Cardboard dust must not fall into a vehicle through the gap between its lifting deck and the top cover. The deck's smooth painted skirt is 510 × 670 mm with 6 mm corners and moves 60 mm up and down through an opening of 516 × 676 mm in the cover, on the same centre; the cover's underside is flat and free out to 270 mm on either side of the centre line, where its fixing lugs begin. The cover, with this part on it, must still lift off over the deck, and 200 are needed each year.

The gap is 3 mm wide and the skirt slides past it, so it takes a soft lip. One frame is laser cut from 1 mm NBR sheet; with no joints it has no leaks at the corners.

The inner edge is 507 × 667 mm, so the lip presses on the skirt by 1.5 mm on every side. A welded skirt this large can come out 0.8 mm too small, which is 0.4 mm a side, and the cover can sit 0.5 mm off the deck's centre; with a press of only 0.2 mm the lip would then stand 0.7 mm clear of the skirt on one side and let dust in. The press of 1.5 mm covers these 0.9 mm and leaves 0.6 mm for errors in the frame itself. The lip is free over 4.5 mm and trails along the skirt with roughly 0.05 N per millimetre, some 120 N all round. That is little for a lift that carries 600 kg, and the thin lip bends out of the way when the cover is lifted off, one end first.

Outside, the frame is 534 × 694 mm. This gives 9 mm of width to bond under the cover and ends 3 mm short of the lugs. The corners follow the skirt's, with 4.5 mm inside, so the press is 1.5 mm there as on the straights. The lip's edge stretches by a third round them, from a radius of 4.5 to 6 mm; it bears somewhat harder there, and NBR takes that stretch.

The part in build123d (millimetres):

```python
"""Deck wiper. It is bonded under the cover, and its free edge wipes the deck's skirt."""

from build123d import *

DECK_W = 510
DECK_L = 670
SKIRT_T = 3
WIPER_T, WIPER_W, WIPER_PRESS = 1, 12, 1.5  # a rubber lip under the cover closes the gap round the skirt, even if skirt and cover are 0.9 off on one side
CUT = Mode.SUBTRACT

with BuildPart() as wiper:
    with BuildSketch():
        for out, mode in ((WIPER_W, Mode.ADD), (-WIPER_PRESS, CUT)):
            RectangleRounded(DECK_W + 2 * out, DECK_L + 2 * out, 2 * SKIRT_T + out, mode=mode)
    extrude(amount=WIPER_T)

result = wiper.part
```
